Design the enclosure for a servo motor's encoder and its signal socket: IP65, 5,000 a year. Datum is the motor's rear face, on the axis, y up.

- Register on that face: 55.9 mm diameter, 6 high. M4 threads on a 70 mm circle at 60°, 120°, 240° and 300°. A gasket takes 0.8 mm. Four M5 screw heads, 8.5 mm across and 5 high, stand on the face at (±30.5, ±58.5).
- Encoder: 40 mm diameter, from 12 to 30 mm behind the face, with its plug on top reaching y = 24.
- Socket, facing up: flange 38.1 mm square, M3 screws on a 29.4 mm square, back 28.6 mm diameter and 10 deep, on a 0.8 mm gasket. It is wired before it is screwed down, so 60 mm of spare lead must fold away below it.
- Rear cover: M3 screws at (±18.5, 56) and (±26.5, -26.5), entering 7 mm.

Keep the socket's seat below y = 100 and the rear rim within 75 mm.

The spare lead decides the shape. With the socket on a plain drum there would be little space between its back and the encoder's plug. I put a tower on the drum, with the seat at y = 77.5. The socket's back is then at 68, leaving 44 mm above the plug for the folded leads.

The drum is 90 mm across, so the M4 heads on their 70 mm circle fit inside the wall with almost 2 mm to spare. It ends 59 mm behind the motor's face.

Die-cast A380 forms drum, tower and screw bosses together. The core draws out to the rear with 1° of draft, so the wall grows from 3.2 mm at the rim to about 4.6 mm near the floor. The foot, the rim and the socket's pad carry gaskets and are milled. The socket's M3 holes are tapped right through the wall, so their screws must be set in thread lock to keep water out. The floor is 4.2 mm thick and is bored 56 mm to sit on the register.

The part in CadQuery (millimetres):

```python
"""Encoder housing M, for the medium of three motors.

z runs along the shaft from the motor's front flange face to the rear, and y points up. The brief's datum, the motor's rear face, is at z = 174.
"""

import math
import cadquery as cq

STOCK = 0.5  # machining stock on die castings
DRAFT = 1  # degrees, on the core that forms the inside
CORE_DRAFT = 2  # degrees, on the outside in front of the seam and on the cored hole in the floor
GASKET = 0.8
SPONGE = 1
DRILL_POINT = 140
PITCH = {3: 0.5}
CLEARANCE = {4: 4.5}

body_end = 174
socket_centres, socket_screw, socket_cutout = 29.4, 3, 29.5  # MS3102 shell 20

# encoder housing
drum_d, drum_front, drum_seam, drum_step, drum_end, drum_wall = 90, 179, 184, 0.5, 233, 3
cover_h = 12
cover_lug = 7.4
tower_top, tower_w, tower_foot, pad_top, pad_w, pad_end, feedback_z = 75.5, 48, 55, 77.5, 41, 221, 201
drum_pilot, drum_circle, cover_screws = 56, 70, ((18.5, 56), (26.5, -26.5))


def tan(degrees):
    return math.tan(math.radians(degrees))


def on_circle(d, angles):
    return [(d / 2 * math.cos(math.radians(a)), d / 2 * math.sin(math.radians(a))) for a in angles]


def drafted(sketch, start, end, angle):
    """A sketch drawn from z = start to z = end; it narrows on the way by the draft angle."""
    return cq.Workplane("XY", origin=(0, 0, start)).placeSketch(sketch).extrude(end - start, taper=angle)


def lug(at, angle, d, reach, root, top, draft):
    """A boss that runs on into a wall, which lies at that angle from it."""
    grow = abs(top - root) * tan(draft)
    r, end = d / 2 + grow, reach + grow
    sketch = (
        cq.Sketch()
        .polygon([(end, -r), (end, r), (-r, r), (-r, -r), (end, -r)])
        .vertices("<X")
        .fillet(r - 0.1)
    )
    return drafted(sketch, root, top, draft).rotate((0, 0, 0), (0, 0, 1), angle).translate((at[0], at[1], 0))


drum_places = on_circle(drum_circle, (60, 120, 240, 300))
drum_z = body_end + GASKET
cover_places = [(side * x, y) for x, y in cover_screws for side in (-1, 1)]
LUG_ANGLES = (180, 0, 225, 315)  # from each cover screw to the wall


def drum_outline(inset, corner_r=3):
    """A drum under a tower."""
    foot, top = tower_foot / 2 - inset, tower_w / 2 - inset
    return (
        cq.Sketch()
        .circle(drum_d / 2 - inset)
        .polygon([(foot, 30), (top, tower_top - inset), (-top, tower_top - inset), (-foot, 30), (foot, 30)])
        .clean()
        .vertices(cq.selectors.BoxSelector((-drum_d, 1, -1), (drum_d, 2 * drum_d, 1)))
        .fillet(corner_r)
    )


def drum_casting():
    front, end = drum_z - STOCK, drum_end + STOCK
    pad = cq.Sketch().rect(pad_w + 1, 5).vertices().fillet(1.5)
    pad_y = pad_top + STOCK + 0.4 - 2.5
    casting = (
        drafted(drum_outline(0), drum_seam, end, 0.6)
        .union(drafted(drum_outline(drum_step), drum_seam, front, CORE_DRAFT))
        .union(drafted(pad, drum_seam, pad_end, 0.6).translate((0, pad_y, 0)))
        .union(drafted(pad, drum_seam, drum_front, CORE_DRAFT).translate((0, pad_y, 0)))
        .cut(drafted(drum_outline(drum_wall + 0.7), end, drum_front, DRAFT))
    )
    for p, a in zip(cover_places, LUG_ANGLES):
        casting = casting.union(lug(p, a, cover_lug, 4.8, drum_front - 1, end, 0.8))
    return casting


# front face, rear face and pad are milled
milled = cq.Workplane("XY", origin=(0, 0, drum_z)).box(
    2 * drum_d, 2 * pad_top, drum_end - drum_z, centered=(True, True, False)
)
pilot = cq.Workplane("XY", origin=(0, 0, drum_z)).circle(drum_pilot / 2).extrude(drum_front - drum_z)
foot_holes = (
    cq.Workplane("XY", origin=(0, 0, drum_z))
    .pushPoints(drum_places)
    .circle(CLEARANCE[4] / 2)
    .extrude(drum_front - drum_z)
)
socket_holes = (
    cq.Workplane("XZ", origin=(0, pad_top, feedback_z))
    .circle(socket_cutout / 2)
    .extrude(8)
    .union(
        cq.Workplane("XZ", origin=(0, pad_top, feedback_z))
        .rarray(socket_centres, socket_centres, 2, 2)
        .circle(socket_screw / 2)
        .extrude(8)
    )
)

housing = drum_casting().intersect(milled).cut(pilot).cut(foot_holes).cut(socket_holes)

# blind threads for the cover's screws
engaged = 20 - cover_h - SPONGE
depth = math.ceil(2 * (engaged + 1.5 * PITCH[3])) / 2
drill_r, drill_depth = (3 - PITCH[3]) / 2, depth + 2 * PITCH[3]
cover_hole = (
    cq.Workplane("XZ")
    .polyline([
        (0, 0),
        (3 / 2, 0),
        (3 / 2, -depth),
        (drill_r, -depth),
        (drill_r, -drill_depth),
        (0, -drill_depth - drill_r / tan(DRILL_POINT / 2)),
    ])
    .close()
    .revolve(360, (0, 0, 0), (0, 1, 0))
)
for x, y in cover_places:
    housing = housing.cut(cover_hole.translate((x, y, drum_end)))

result = housing
```
